Wanted: the fur of the right ear of a llama robot, whose head is a flat monitor. Visitors should see a big, shaggy ear that rises from behind the monitor's upper corner.

Datum: a point on the monitor's back face, 168 mm right of its middle and 26 mm below its top edge; x forward, z up.
- The monitor is 50 mm deep, and its top is at z = 26.
- A springy upright strip, 16 mm wide and 2 mm thick, holds the ear from inside. It is centred at x = -29 and reaches z = 123; its outer face lies 7.7 mm outboard.
- A plush lining, 3 mm thick, shows on the outboard side, within x -68 to 40 and z 30 to 162.
- Children pull at it; showers.
- Five are needed a year.

The ear has to start behind the monitor and still look as if it grew on top. So its root stands wholly behind the back face, and above z = 27 the leaf widens and leans forward over the case. A notch keeps the fur 1 mm clear of the top edge.

Without its pile it is 214 mm high, 144 mm across at its widest, about 158 mm up, and up to 64 mm thick. That leaves the strip well inside.

On the outboard side a flat hollow, 8 mm from the ear's middle, takes the lining with a small margin all round. Its floor lies just over the strip's outer face, so the strip backs the lining.

I use long faux fur, cut as two leaves, sewn and turned. The pile is combed upward and shorn along the lining and the notch, where it would push the seams apart. Cloth over a springy strip gives way when a child pulls.

CAD program (CadQuery, mm):

```python
"""Right ear."""

import math
import cadquery as cq

FUR = 0.3
LOCK_PITCH, LOCK_ROOT, LOCK_LIFT, LOCK_END = 17, 2.4, 0.55, 1.3
TUCK = 6  # hem that runs on past an open edge before it is trimmed
EAR_ROOT = 100
EAR_FLOOR = 8
EAR_LIFT = 0.68
EAR = [(0, -29, 16, 15, 0), (10, -29, 18, 16, 0), (26, -28, 23, 20, 0), (46, -20, 37, 24, 16), (72, -22, 48, 28, 20), (100, -30, 58, 31, 26),
       (128, -25, 70, 32, 30), (158, -6, 72, 31, 29), (184, 10, 66, 27, 26), (205, 17, 46, 19, 26), (214, 20, 20, 9, 0)]
LINING = [(-68, 114), (-48, 72), (-32, 30), (0, 42), (18, 66), (18, 98), (40, 136), (36, 162), (8, 152), (-38, 142)]
LINING_R = 9
CASE_H = 252

outlines = {}


def chances(seed):
    """Endless even chances from 0 to 1, by the Mersenne Twister."""
    mask, size = 0xFFFFFFFF, 624
    state = [19650218]
    for i in range(1, size):
        state.append((1812433253 * (state[-1] ^ (state[-1] >> 30)) + i) & mask)
    i = 1
    for step in range(2 * size - 1):
        mixed = state[i - 1] ^ (state[i - 1] >> 30)
        if step < size:
            state[i] = ((state[i] ^ (mixed * 1664525)) + seed) & mask
        else:
            state[i] = ((state[i] ^ (mixed * 1566083941)) - i) & mask
        i += 1
        if i == size:
            state[0], i = state[-1], 1
    state[0] = 0x80000000

    def words():
        k = 0
        while True:
            y = (state[k] & 0x80000000) | (state[(k + 1) % size] & 0x7FFFFFFF)
            state[k] = state[(k + 397) % size] ^ (y >> 1) ^ (0x9908B0DF if y & 1 else 0)
            y = state[k]
            y ^= y >> 11
            y ^= (y << 7) & 0x9D2C5680
            y ^= (y << 15) & 0xEFC60000
            yield y ^ (y >> 18)
            k = (k + 1) % size

    word = words()
    while True:
        high, low = next(word) >> 5, next(word) >> 6
        yield (high * 2**26 + low) / 2**53


def largest(body):
    return cq.Workplane(obj=max(body.solids().vals(), key=lambda solid: solid.Volume()))


def cover(outside, pad, keep):
    """Fur stretched over its pad and trimmed to the box from keep[0] to keep[1]."""
    low, high = keep
    size = [b - a for a, b in zip(low, high)]
    trim = cq.Workplane("XY", origin=low).box(*size, centered=False)
    return largest(outside.cut(pad).intersect(trim))


def between(z0, z1=500):
    return (-500, -500, z0), (500, 500, z1)


def outline(row):
    if row not in outlines:
        z, x, a, b = row[:4]
        fine = [cq.Vector(x + a * math.cos(k * math.pi / 360), b * math.sin(k * math.pi / 360), z) for k in range(721)]
        run = [0]
        for p, q in zip(fine, fine[1:]):
            run.append(run[-1] + (q - p).Length)
        outlines[row] = fine, run
    return outlines[row]


def course_point(row, share):
    fine, run = outline(row)
    reach = share * run[-1]
    return fine[sum(length <= reach for length in run) - 1]


def course(row, pitch, start):
    """Points at even steps round one row, each with its share of the way round."""
    count = max(4, round(outline(row)[1][-1] / pitch))
    return [((k + start) / count, course_point(row, (k + start) / count)) for k in range(count)]


def lifted(point, normals):
    """The point that lies one FUR off all the faces round it, as nearly as may be."""
    way = cq.Vector()
    for _ in range(30):
        for normal in normals:
            way = way + normal * ((FUR - way.dot(normal)) * 0.3)
    return point + way


def polyhedron(corners, patches):
    faces = [cq.Face.makeFromWires(cq.Wire.makePolygon([corners[i] for i in patch], close=True)) for patch in patches]
    return cq.Workplane(obj=cq.Solid.makeSolid(cq.Shell.makeShell(faces)))


def shag(rows, comb, seed, shorn=lambda point: False, lift=LOCK_LIFT):
    """Long fur on rows: staggered locks, combed up (comb 1) or down (-1) the shape, and shorn along seams. Gives the fur's outside and its pad."""
    chance = chances(seed)
    uniform = lambda low, high: low + (high - low) * next(chance)
    rows = [(-TUCK, *rows[0][1:]), *rows]
    points, rings, patches = [], [], []
    facing = lambda patch: (points[patch[1]] - points[patch[0]]).cross(points[patch[2]] - points[patch[0]]).normalized()

    def lock(patch, flow, length):
        """A lock rises from its patch by LOCK_ROOT, then lies over to its tip."""
        corners, normal = [points[i] for i in patch], facing(patch)
        sides = [(corners[i - 1] - corners[i - 2]).Length for i in range(3)]
        middle = sum((corner * side for corner, side in zip(corners, sides)), cq.Vector()) * (1 / sum(sides))
        radius = (corners[1] - corners[0]).cross(corners[2] - corners[0]).Length / sum(sides)
        lie = flow - normal * normal.dot(flow) + normal * lift + normal.cross(flow) * uniform(-0.12, 0.12)
        tip = normal * LOCK_ROOT + lie.normalized() * length * uniform(0.55, 1)
        if radius < 3.2 or any(shorn(point) for point in (*corners, middle + tip * 0.5, middle + tip)):
            patches.append(patch)
            return
        for size, shift in ((radius - 0.7, cq.Vector()), (radius - 1.2, normal * LOCK_ROOT), (LOCK_END, tip)):
            above = tuple(range(len(points), len(points) + 3))
            points.extend([middle + shift + (corner - middle) * (size / radius) for corner in corners])
            for i in range(3):
                patches.extend([(patch[i - 1], patch[i], above[i]), (patch[i - 1], above[i], above[i - 1])])
            patch = above
        patches.append(patch)

    for k, row in enumerate(rows):
        ring = course(row, LOCK_PITCH, 0.25 + 0.5 * (max(k, 1) % 2))
        rings.append([(share, len(points) + i) for i, (share, _) in enumerate(ring)])
        for share, point in ring:
            wander = uniform(-0.25, 0.25) if row[4] and k < len(rows) - 1 else 0
            points.append(point + (course_point(rows[k + (wander > 0) - (wander < 0)], share) - point) * abs(wander))
    for lower, upper, low_row, row in zip(rings, rings[1:], rows, rows[1:]):
        a, b = lower[-1][1], upper[-1][1]
        for share, k in sorted(lower + upper):
            patch, points_up = (a, k, b), k <= lower[-1][1]
            a, b = (k, b) if points_up else (a, k)
            if row[4] and points_up == (comb > 0):
                lock(patch, (course_point(row, share) - course_point(low_row, share)).normalized() * comb, row[4])
            else:
                patches.append(patch)
    crown = [k for _, k in rings[-1]]
    points.append(cq.Vector(rows[-1][1], 0, rows[-1][0] + 2))
    patches += [(crown[i - 1], crown[i], len(points) - 1) for i in range(len(crown))]
    around = [[] for _ in points]
    for patch in patches:
        normal = facing(patch)
        for i in patch:
            around[i].append(normal)
    outside = [lifted(point, normals) for point, normals in zip(points, around)]
    hem = [k for _, k in reversed(rings[0])]
    for k in hem:
        outside[k] = cq.Vector(outside[k].x, outside[k].y, 1 - TUCK)
    return [polyhedron(corners, [*patches, hem]) for corners in (outside, points)]


def lining_outline(grow):
    leaf = cq.Wire.makePolygon([cq.Vector(x, y, 0) for x, y in LINING], close=True)
    leaf = leaf.fillet2D(LINING_R, leaf.Vertices())
    return cq.Sketch().face(leaf.offset2D(grow, "arc")[0])


def lining_hollow(floor, grow):
    return cq.Workplane("XZ", origin=(0, -floor, 0)).placeSketch(lining_outline(grow)).extrude(60)


def ear_shapes():
    """The right ear: a shaggy leaf with a hollow for its lining, tucked against the monitor's top edge."""
    shapes, leaf = [], lining_hollow(EAR_FLOOR, 1.5).solids().val()
    seam = lambda point: leaf.isInside(point) or point.x > -3 and point.z < CASE_H / 2 - EAR_ROOT + 3
    for shape, grow in zip(shag(EAR, 1, 2, seam, EAR_LIFT), (0, FUR)):
        hollow = lining_hollow(EAR_FLOOR - grow, grow + 0.5)
        case = (
            cq.Workplane("XY")
            .box(200, 200, 200, centered=(False, True, False))
            .translate((-1 - grow, 0, CASE_H / 2 - EAR_ROOT + 1 + grow - 200))
        )
        shapes.append(largest(shape.cut(hollow).cut(case)))
    return shapes


def make_right_ear():
    return cover(*ear_shapes(), between(0))


result = make_right_ear()
```
